Six signal leads rise through a window in a robot's column foot. Depot staff and hirers tug them, and the pull must not reach the plugs.

Requirements, from the middle of the row and the face of the liner's tongue, with heights above the foot:
- The leads stand side by side against the flat tongue, 6.5 mm apart. In order, four are 3.5 mm in diameter, one is 2.8 and one is 3.5.
- The tongue is 5 mm thick and has two 3.4 mm holes, 22.75 mm either side of the middle and 11 mm up.
- The liner's flange ends 3 mm up. The tongue ends 19 mm up.
- A neighbouring part begins 17.4 mm in front of the tongue.
- The jackets are soft and must not be cut.
- A lead must be replaceable without cutting anything.
- Quantity: 100 a year.

One bar across all six leads, pulled to the tongue by two screws, grips them together and opens again for a repair. It has two groove sizes and only a hundred are needed a year, so I print it in PA12 powder.

Each groove is as wide as its lead but 0.5 mm shallower: 3.0 mm deep for the 3.5 mm leads and 2.3 for the thin one. When the bar meets the tongue, every jacket is squeezed by the same 0.5 mm, however hard the screws are turned. The groove floors are round, so they don't cut. At the bar's top and bottom a tugged lead bends over the grooves' rims, and square ones could cut it, so I round them to 1 mm. That leaves 10 of the bar's 12 mm of height to grip with the full squeeze.

The bar is 53.5 mm long, 12 tall and 14 deep. It starts 2 mm above the flange and leaves 3.4 mm to the next clamp. It also fits upside down, which would leave the thin lead 0.2 mm loose and squeeze a thick one by 1.2 mm, so the word TOP is sunk 0.5 mm into its upper face. The 2.3 mm holes take 2.9 x 13 tapping screws through the tongue, which leaves 8 mm of thread in the nylon. The grip under a tug is to be tested.

CAD program (build123d, mm):

```python
"""Signal clamp. The origin is the middle of the window, on top of the foot, with z up; the tongue's face lies at y = -15.7, and the bar reaches from it toward +y."""

from functools import cache
from build123d import *

TAPPING_PILOT = (2.3, 10.5)  # diameter and depth for a tapping screw 2.9 x 13 in nylon
BUS_D = 5
USB_D = 3.5
COAX_D = 2.8
CABLE_WINDOWS = {"Rear": ((0, 171), (44, 30)), "Side": ((98, 136), (56, 36))}
LINER_PLAY = 0.3
LINER_WALL = 2
GRIP_Z, GRIP_T, GRIP_END, GRIP_SQUEEZE, LANE_PITCH = (5, 17), 14, 4, 0.5, 6.5  # the clamps on the liners
CABLE_ROWS = {"Power": ("Side", 1, [BUS_D] * 7), "Signal": ("Side", -1, [*[USB_D] * 4, COAX_D, USB_D]),
              "Drive": ("Rear", 1, [BUS_D, BUS_D, USB_D])}  # window, its side along y, and the leads in the order of x
GROOVE_R, WORD_SUNK = 1, 0.5  # the round on the rims of the signal clamp's grooves, and the depth of its word TOP
Y = Vector(0, 1, 0)


def frame(origin, z, x=None):
    return Location(Plane(origin=origin, z_dir=z) if x is None else Plane(origin=origin, z_dir=z, x_dir=x))


def at_z(z):
    return Plane.XY.offset(z)


def on_y(y, way, points):
    return [frame((x, y, z), Y * way) for x, z in points]


def both_sides(points):
    return [(s * u, v) for s in (-1, 1) for u, v in points]


def panel(u, v, r=0, mode=Mode.ADD):
    """A rectangle of a sketch between two values on each axis."""
    with Locations((sum(u) / 2, sum(v) / 2)):
        size = abs(u[1] - u[0]), abs(v[1] - v[0])
        RectangleRounded(*size, r, mode=mode) if r else Rectangle(*size, mode=mode)


def turned(profile, seats=(Location(),), mode=Mode.ADD):
    """A body of revolution about z through (diameter, z) corners, at each seat."""
    body = Solid.revolve(Face(Wire.make_polygon([(d / 2, 0, z) for d, z in profile])), 360, Axis.Z)
    with Locations(*seats):
        add(body, mode=mode)


def sink(seats, *steps):
    """A hole through (diameter, depth) corners, sunk from each seat."""
    turned([(0, -steps[0][1]), *((d, -depth) for d, depth in steps), (0, -steps[-1][1])], seats, Mode.SUBTRACT)


def drilled(seats, d, depth):
    sink(seats, (d, 0), (d, depth))


def only(builder):
    return builder.part.solid()


def row_face(row):
    """In its window: the y of the liner's wall on which a row of leads lies."""
    window, side, _ = CABLE_ROWS[row]
    return side * (CABLE_WINDOWS[window][1][1] / 2 - LINER_PLAY - LINER_WALL)


def row_lanes(row):
    _, side, leads = CABLE_ROWS[row]
    return [((k - (len(leads) - 1) / 2) * LANE_PITCH, row_face(row) - side * d / 2) for k, d in enumerate(leads)]


def row_screws(row):
    return both_sides([(row_lanes(row)[-1][0] + LANE_PITCH, sum(GRIP_Z) / 2)])


def lead_clamp(row):
    """Its grooves are shallower than the leads, which it squeezes against the liner's tongue."""
    (_, side, leads), face, half = CABLE_ROWS[row], row_face(row), row_screws(row)[1][0] + GRIP_END
    with BuildPart() as p:
        with BuildSketch(at_z(GRIP_Z[0])):
            panel((-half, half), (face, face - side * GRIP_T), 1)
            for (x, _), d in zip(row_lanes(row), leads):
                with Locations((x, face)):
                    SlotOverall(2 * (d - GRIP_SQUEEZE), d, rotation=90, mode=Mode.SUBTRACT)
        extrude(amount=GRIP_Z[1] - GRIP_Z[0])
        drilled(on_y(face, side, row_screws(row)), TAPPING_PILOT[0], GRIP_T)
    return only(p)


@cache
def make_signal_clamp():
    """Tugged leads bend over the rounded rims of its grooves; the word TOP keeps the thin lead in the thin groove."""
    face, (outer, _) = row_face("Signal"), row_screws("Signal")[1]
    with BuildPart() as p:
        add(lead_clamp("Signal"))
        levels = p.edges().group_by(Axis.Z)
        fillet([e for e in [*levels[0], *levels[-1]] if abs(e.center().X) < outer and 0.1 < e.center().Y - face < USB_D], GROOVE_R)
        with BuildSketch(at_z(GRIP_Z[1])):
            with Locations((0, face + 6)):  # TOP, 6 high in strokes 1 wide
                panel((-7.5, -3.5), (5, 6))
                panel((-6, -5), (0, 6))
                panel((-2, 2), (0, 6))
                panel((-1, 1), (1, 5), mode=Mode.SUBTRACT)
                panel((3.5, 4.5), (0, 6))
                panel((3.5, 7.5), (2, 6))
                panel((4.5, 6.5), (3, 5), mode=Mode.SUBTRACT)
        extrude(amount=-WORD_SUNK, mode=Mode.SUBTRACT)
    return only(p)


result = make_signal_clamp()
```
